- Two of these plates, 30 mm apart, hang a retracting leg under a drone's hub; 160 a year.
- Datum: the leg's pivot, with x outboard and z up.
- Hub: upper plate's underside at z = 78; lower plate from z = 32.5 to 35, which may be slotted.
- Pins fixed across both plates, 8 mm: the pivot at (0, 0) and the leg's down-lock at (-49.3, -32.4).
- One plate of each pair carries a servo: output at (-26, -25.9), body 20 wide, from z = -36 to 4.4. M3 screws at x = -31 and -21, z = -40.6 and 8.9. The crank between the plates must be reached with a key from the other side.
- A battery fills the space inboard of x = -42.5 above z = -10.5.
- Worst landing, per plate: 169 N upward at x = 182, and 1,710 N outboard on the down-lock pin.

The landing load bends the plate where it enters the hub: 169 N x 208 mm = 35 N m. I carry it in a tongue 22 mm wide that passes through the lower plate and is screwed to the upper one, so both plates hold it. In 6 mm 7075 the stress there is 35,000 / 484 = 73 MPa. The same 6 mm leaves 1.5 mm of metal each side of the M3 threads in the tongue's top edge.

One shape serves both plates of a pair. The servo sits in the window of one, 20.6 x 41 mm, and a key reaches the crank through the other's. It is milled from plate, and the two pin holes are reamed for a press fit.

The inboard edge steps in to x = -41 beside the battery and runs out below it to hold the down-lock pin. A 9 mm web stays between that pin's hole and the window. The window's corners are the weak spot. Two further holes take screwed spacers.

The part in build123d (millimetres):

```python
"""Gear cheek. Two carry a leg. The servo sits in the window of one; the other's window lets a key reach the crank.
It is drawn flat, from the leg's pivot: y here is the brief's z, and z here runs through the thickness."""

import math
from collections import namedtuple
from build123d import *

Y = Vector(0, 1, 0)
Z = Vector(0, 0, 1)
UP = (Align.CENTER, Align.CENTER, Align.MIN)
SIDES = (1, -1)
PITCH = {2: 0.4, 3: 0.5, 4: 0.7, 5: 0.8, 6: 1.0}
CLEAR = {2: 2.4, 3: 3.4, 4: 4.5, 5: 5.5}
LEAD_IN = 0.4
PRESS = 0.02
Hole3D = namedtuple("Hole3D", "kind at along d depth through sink")


def polar(r, angle):
    return r * math.cos(math.radians(angle)), r * math.sin(math.radians(angle))


def turned(point, angle):
    c, s = polar(1, angle)
    return point[0] * c - point[1] * s, point[0] * s + point[1] * c


def drilled(at, along, d, depth, through=True, sink=0):
    return Hole3D("drill", Vector(at), along, d, depth, through, sink)


def tapped(at, along, d, depth=7, through=False):
    return Hole3D("tap", Vector(at), along, d, depth, through, 0)


def reamed(at, along, d, depth, through=True, lead_in=LEAD_IN):
    return Hole3D("ream", Vector(at), along, d, depth, through, d + 2 * lead_in)


ROOF = 577
LEG_Z = 499
SPLAY = 20.5
RETRACT = 70
LEVER = 22
LEVER_ANGLE = -40
LINK_L = 32
LEVER_AT = polar(LEVER, LEVER_ANGLE)
CRANK = LEVER * math.sin(math.radians(RETRACT / 2))
LINK_ANGLE = SPLAY + LEVER_ANGLE + RETRACT / 2
LINK_END = Vector(turned(LEVER_AT, SPLAY - 90))
CRANK_PIN = LINK_END - Vector(polar(LINK_L, LINK_ANGLE))
SERVO_AT = CRANK_PIN + Vector(polar(CRANK, LINK_ANGLE))
DOWN_LOCK_D = 8
DOWN_LOCK_BACK = 11.5
DOWN_LOCK_AT = CRANK_PIN - Vector(polar(DOWN_LOCK_BACK, LINK_ANGLE))
CHEEK_T = 6
CHEEK_TOP = ROOF - LEG_Z
CHEEK_LOW = -54
LEG_PIN_D = 8
CHEEK_SPACERS = [(-14, 18), (-49, -21.5)]
TONGUE_X, TONGUE_W = -26, 22  # each cheek passes through the lower plate and is screwed to the upper one
CHEEK_SCREWS = [TONGUE_X + s * 7 for s in SIDES]
Servo = namedtuple("Servo", "long wide up down axis ears holes hole_d collar spline")
LEG_SERVO = Servo(40.4, 20, 10, 26.7, 10.1, 54.5, [(x, y) for x in (14.65, -34.85) for y in (5, -5)], 3.4, 1.6, 5.9)
CHEEK_HOLES = [
    reamed((0, 0, CHEEK_T), -Z, LEG_PIN_D - PRESS, CHEEK_T),
    reamed((DOWN_LOCK_AT.X, DOWN_LOCK_AT.Y, CHEEK_T), -Z, DOWN_LOCK_D - PRESS, CHEEK_T),
    *[tapped((x, CHEEK_TOP, CHEEK_T / 2), -Y, 3, 8.5) for x in CHEEK_SCREWS],
    *[drilled((x, y, CHEEK_T), -Z, CLEAR[3], CHEEK_T) for x, y in CHEEK_SPACERS],
    *[tapped((SERVO_AT.X + y, SERVO_AT.Y - x, CHEEK_T), -Z, 3, CHEEK_T, True) for x, y in LEG_SERVO.holes],
]


def outline(corners, plane=Plane.XY):
    """A sketch through corners (x, y, radius); the radius may be left off."""
    with BuildSketch(plane) as sketch:
        Polygon(*[c[:2] for c in corners], align=None)
        for radius in sorted({c[2] for c in corners if len(c) > 2 and c[2]}):
            spots = [c[:2] for c in corners if c[2:] == (radius,)]
            fillet([v for v in sketch.vertices() if any(math.dist((v.X, v.Y), p) < 1e-4 for p in spots)], radius)
    return sketch.sketch


def cut_holes(holes):
    for hole in holes:
        with Locations(Plane(hole.at, z_dir=hole.along)):
            Cylinder(hole.d / 2, hole.depth, align=UP, mode=Mode.SUBTRACT)
            if hole.kind == "tap" and not hole.through:  # the core drill goes three pitches deeper
                Cylinder((hole.d - PITCH[hole.d]) / 2, hole.depth + 3 * PITCH[hole.d], align=UP, mode=Mode.SUBTRACT)
            if hole.kind == "ream" and not hole.through:  # the drill's point
                with Locations((0, 0, hole.depth)):
                    Cone(hole.d / 2, 0, 0.3 * hole.d, align=UP, mode=Mode.SUBTRACT)
            if hole.sink:
                Cone(hole.sink / 2, hole.d / 2, (hole.sink - hole.d) / 2, align=UP, mode=Mode.SUBTRACT)


inner, outer = TONGUE_X - TONGUE_W / 2, TONGUE_X + TONGUE_W / 2
with BuildPart() as part:
    with BuildSketch():
        add(outline([(-45, CHEEK_LOW, 14), (-13, CHEEK_LOW, 12), (12, -10, 11), (12, 6, 11), (outer, 30, 6), (outer, CHEEK_TOP, 1), (inner, CHEEK_TOP, 1), (inner, 28, 6), (-41, 22, 6),
                     (-41, -15, 5.5), (-55, -15, 6), (-60, -37, 10)]))
        with Locations((SERVO_AT.X, SERVO_AT.Y - LEG_SERVO.axis + LEG_SERVO.long / 2)):
            RectangleRounded(LEG_SERVO.wide + 0.6, LEG_SERVO.long + 0.6, 1.7, mode=Mode.SUBTRACT)
    extrude(amount=CHEEK_T)
    cut_holes(CHEEK_HOLES)

result = part.part
```
